- Outer cover of a scanner pod on a robot's shoulder. The same piece serves left and right: 4,000 a year.
- Datum: the pod's flat outer face, 231 mm from the robot's axis; heights from the floor.
- That face is 78 mm wide and runs from 835 to 869 mm high; below it a blue light guide carries the outline on down to 765 mm. Above 850 mm it narrows to 49 mm. The pod's sloping facets must carry on across the joint.
- Nothing may stand further out than 245 mm from the axis.
- The pod has two locating holes, 3.2 mm wide, right through its 2.5 mm wall, 15 mm either side of centre at 848 mm.
- Between them a lamp shines out through an 8 mm hole. Its light must reach the light guide, which is bonded to this cover.
- Bonded to the pod; no screws may show. Luggage brushes past.

The cap finishes a faceted body, so its shape is the pod's own facets carried on until they meet an outer face. That face lies 240 mm from the robot's axis at the foot and about 237 mm at the top. The cap is a shallow shell, 9 mm deep at its foot.

It's moulded in ABS with a 2.5 mm wall. All facets slope inward on the way out, the underside by about 3 degrees, so the cap leaves a plain two-part mould without added draft.

The inside is left hollow. Light from the lamp's hole spreads through that space and down to the blue guide, so one lamp serves without a lead into the cap.

Two tapered pegs, 2.9 mm at the tip, stand 3 mm out of the joint face. They enter the pod's holes and keep the facets in line while the glue sets. The gate is on the lower edge, out of sight.

The part in OpenSCAD (millimetres):

```openscad
// Pod cap. x runs outward from the robot's axis, so the pod's outer face lies at x = 231; z is the height above the floor.

$fn = 96;
eps = 0.1;

SIDES = [1, -1];
POD_X = 240;
POD_WALL = 2.5;
POD_CAP_X = 231;
POD_FLOOR = [[POD_X, 0, 765.5], [0.06, 0, -1]];
POD_FACETS = [
    [[POD_X, 0, 766], [1, 0, 0.035]],
    [[200.5, 0, 902], [1.08, 0, 1]],
    POD_FLOOR,
    for (side = SIDES) [[POD_X, side * 34, 800], [0.55, side, 0]],
    for (side = SIDES) [[214.5, side * 41, 877.5], [0.74, side * 0.53, 0.41]]
];
POD_FLANK = POD_FACETS[3];
POD_PEGS = [[15, 848], [-15, 848]];

function unit(v) = v / norm(v);

module block(x0, x1, y0, y1, z0, z1) {
    translate([x0, y0, z0]) cube([x1 - x0, y1 - y0, z1 - z0]);
}

// A boss from at along x, which widens by draft.
module stub(at, d, length, draft = 0) {
    translate(at) rotate([0, 90, 0])
        cylinder(h = length, r1 = d / 2, r2 = d / 2 + length * tan(draft));
}

// Everything beyond a facet that is moved in by inset.
module beyond(facet, inset = 0) {
    n = unit(facet[1]);
    translate(facet[0] - inset * n)
        rotate([0, acos(n.z), atan2(n.y, n.x)])
            translate([-200, -200, 0]) cube([400, 400, 200]);
}

// What a fillet of radius r takes off the edge between the floor and the flank at +y.
module corner_cut(r, inset = 0) {
    u = unit(POD_FLOOR[1]);
    n = unit(POD_FLANK[1]);
    w = unit(cross(u, n));
    v = cross(w, u);
    at = [POD_X,
          POD_FLANK[0].y - inset * norm(POD_FLANK[1]),
          POD_FLOOR[0].z + inset * norm(POD_FLOOR[1])];
    turn = acos(u * n);
    centre = -r * [1, tan(turn / 2)];
    steps = $fn / 4;

    multmatrix([[u.x, v.x, w.x, at.x],
                [u.y, v.y, w.y, at.y],
                [u.z, v.z, w.z, at.z],
                [0, 0, 0, 1]])
        linear_extrude(height = 40, center = true)
            polygon([
                for (i = [0 : steps])
                    centre + r * [cos(turn * i / steps), sin(turn * i / steps)],
                centre + (r + eps) * [cos(turn), sin(turn)],
                eps * [1, tan(turn / 2)],
                centre + [r + eps, 0]
            ]);
}

// The pod's faceted body from the cap's joint outward, its facets moved in by inset.
module pod_body(inset = 0) {
    difference() {
        block(POD_CAP_X - inset, 250, -90, 90, 750, 940);
        for (facet = POD_FACETS) beyond(facet, inset);
        corner_cut(7 - inset, inset);
        mirror([0, 1, 0]) corner_cut(7 - inset, inset);
    }
}

module cap() {
    difference() {
        pod_body();
        pod_body(POD_WALL);
    }
    for (peg = POD_PEGS)
        stub([POD_CAP_X - 3, peg[0], peg[1]], 2.9, 8, 0.6);
}

cap();
```
